In a robot's wrist, a ball bearing (35 × 62 × 14) beside a mitre gear must be carried deep inside an aluminium housing. From the gears' apex, the bearing lies at 70 to 84 mm; the housing is bored Ø90 from 240 to 279 and Ø104 from there to its end face at 285, against which a reducer seats, and in front of the bore it has a hollow that narrows from Ø83.6 to Ø82.5 at the bearing's front face. A Ø36 shaft runs through the middle, the gear pushes up to 2.5 kN sideways and 0.6 kN away from the apex, its mesh must not shift, and the bearing has to go in together with the shaft; 400 a year.

The bearing sits 164 mm in front of the bore that can hold it, so stiffness counts. A steel tube of 74 mm outside and 56 mm inside bends by 2,500 × 164³ / (3 × 210,000 × 989,000) = 0.018 mm under the gear's side force. As it is short, shear adds 1.8 × 2,500 × 164 / (81,000 × 1,840) = 0.005 mm, so it moves only 0.023 mm. It stays at least 4.2 mm clear of the hollow round it.

It is turned from C45 hollow bar, with bearing seat and pilot in one chucking, so that they run true to each other.

- The bearing's seat is 0.012 mm tight. A shoulder behind it takes the push of the gear.
- The pilot is Ø90.09 in the Ø90 bore. The housing is warmed to take it and, as it cools, grips the steel; 0.09 mm leaves some grip when aluminium and steel warm up together.
- A Ø103 collar sets the depth. It ends 0.2 mm under the housing's face, so the reducer seats on the housing and not on the quill.

The model, in FreeCAD:

```python
"""Quill."""

import FreeCAD as App
import Part
from FreeCAD import Vector

SNUG = 0.012

B6007 = (35, 62, 14)
CARRIER_TO_WRIST = 285
LARGE_MITRE = (30, 12, 46, 35, 51, 70)
QUILL_SEAT, QUILL_COLLAR = (90, 45), (104, 6)
QUILL_TIGHT, QUILL_END = 0.09, CARRIER_TO_WRIST - 0.2  # it is shrunk into the warmed housing, and its collar stays under the face that the reducer seats on
# steps of (diameter, from, to) outside and inside
outside = ((74, LARGE_MITRE[5], CARRIER_TO_WRIST - QUILL_SEAT[1] + 1),
           (QUILL_SEAT[0] + QUILL_TIGHT, CARRIER_TO_WRIST - QUILL_SEAT[1] + 1, CARRIER_TO_WRIST - QUILL_COLLAR[1]),
           (QUILL_COLLAR[0] - 1, CARRIER_TO_WRIST - QUILL_COLLAR[1], QUILL_END))
inside = ((B6007[1] - SNUG, LARGE_MITRE[5], LARGE_MITRE[5] + B6007[2]),
          (56, LARGE_MITRE[5] + B6007[2], QUILL_END))
edge = 0.5


def spin(profile):
    """Revolves corners (radius, height) about the z axis."""
    points = [Vector(r, 0, z) for r, z in profile]
    face = Part.Face(Part.makePolygon(points + points[:1]))
    return face.revolve(Vector(0, 0, 0), Vector(0, 0, 1), 360)


def contour(steps, edge, side):
    """Corners (radius, z) along steps, chamfered where they stand out; side is 1 outside and -1 in a bore."""
    points = []
    for k, (d, start, end) in enumerate(steps):
        r = d / 2
        before, after = (n not in range(len(steps)) or side * (d - steps[n][0]) > 2 * edge for n in (k - 1, k + 1))
        points += [(r - side * edge, start), (r, start + edge)] if before else [(r, start)]
        points += [(r, end - edge), (r - side * edge, end)] if after else [(r, end)]
    return points


result = spin(contour(outside, edge, 1) + contour(inside, edge, -1)[::-1])
Part.show(result)
```
